An oven door has a glass window, and a wire mesh in front of it keeps broken glass from the user. Design the frame that holds the mesh on the door.

The door's face is flat, with a 218 mm square window. Round it are twelve M3 threads, three a side, 130 mm from the window's centre and 90 mm apart. The mesh is 239 mm square and 3.2 mm thick, and must be held along all four edges without hiding any of the window. When the door is swung right open, its face comes to rest 8 mm from the front of the control housing. This frame is to touch there first and act as the stop, so its front must be flat and free of sharp edges.

It is in full view, gets wiped with alcohol, and 400 are needed a year.

The frame is a shallow hat section on all four sides: a flange on the door, a wall, and a rim over the mesh. Its front stands 8 mm off the door, as the stop requires. The opening is 228 mm square, so it hides none of the window and still laps the mesh by 5.5 mm all round. The walls stand 246.8 mm apart inside, which leaves the mesh about 4 mm to spare on each side. The rim alone would leave it loose, as there are 7.4 mm between rim and door for its 3.2 mm, so the mesh is spot-welded to the back of the rim along all four edges.

I use 0.6 mm 304, laser-cut, folded and polished. The folds give the thin sheet its stiffness, and stainless needs no paint that the housing could chip. The corners are notched, so each side folds without fouling the next. Flanges 11 mm wide hold the twelve 3.4 mm holes on the door's threads. The blank is too limp to tumble, so its edges are brushed flat before folding.

The part in CadQuery (millimetres):

```python
"""Guard frame."""

import cadquery as cq

CLEAR_M3 = 3.4
GUARD, GUARD_OPENING, GUARD_RISE, GUARD_FLANGE, GUARD_T, GUARD_PITCH = 248, 228, 8, 11, 0.6, 90

a, b = GUARD / 2, GUARD / 2 + GUARD_FLANGE

# One folded side: top sheet, wall and flange
side = (
    cq.Workplane("XZ")
    .moveTo(0, GUARD_RISE)
    .lineTo(a - 2 * GUARD_T, GUARD_RISE)
    .tangentArcPoint((a, GUARD_RISE - 2 * GUARD_T), relative=False)
    .lineTo(a, 2 * GUARD_T)
    .tangentArcPoint((a + GUARD_T, GUARD_T), relative=False)
    .lineTo(b, GUARD_T)
    .lineTo(b, 0)
    .lineTo(a + GUARD_T, 0)
    .tangentArcPoint((a - GUARD_T, 2 * GUARD_T), relative=False)
    .lineTo(a - GUARD_T, GUARD_RISE - 2 * GUARD_T)
    .tangentArcPoint((a - 2 * GUARD_T, GUARD_RISE - GUARD_T), relative=False)
    .lineTo(0, GUARD_RISE - GUARD_T)
    .close()
    .extrude(a - 2 * GUARD_T, both=True)
)

# Screw holes through the flange
holes = (
    cq.Workplane("XY", origin=(a + 6, 0, 0))
    .rarray(1, GUARD_PITCH, 1, 3)
    .circle(CLEAR_M3 / 2)
    .extrude(GUARD_T)
)
side = side.cut(holes)

guard = side
for angle in (90, 180, 270):
    guard = guard.union(side.rotate((0, 0, 0), (0, 0, 1), angle))

opening = (
    cq.Workplane("XY")
    .box(GUARD_OPENING, GUARD_OPENING, GUARD_RISE, centered=(True, True, False))
    .edges("|Z")
    .fillet(1)
)

result = guard.cut(opening)
```
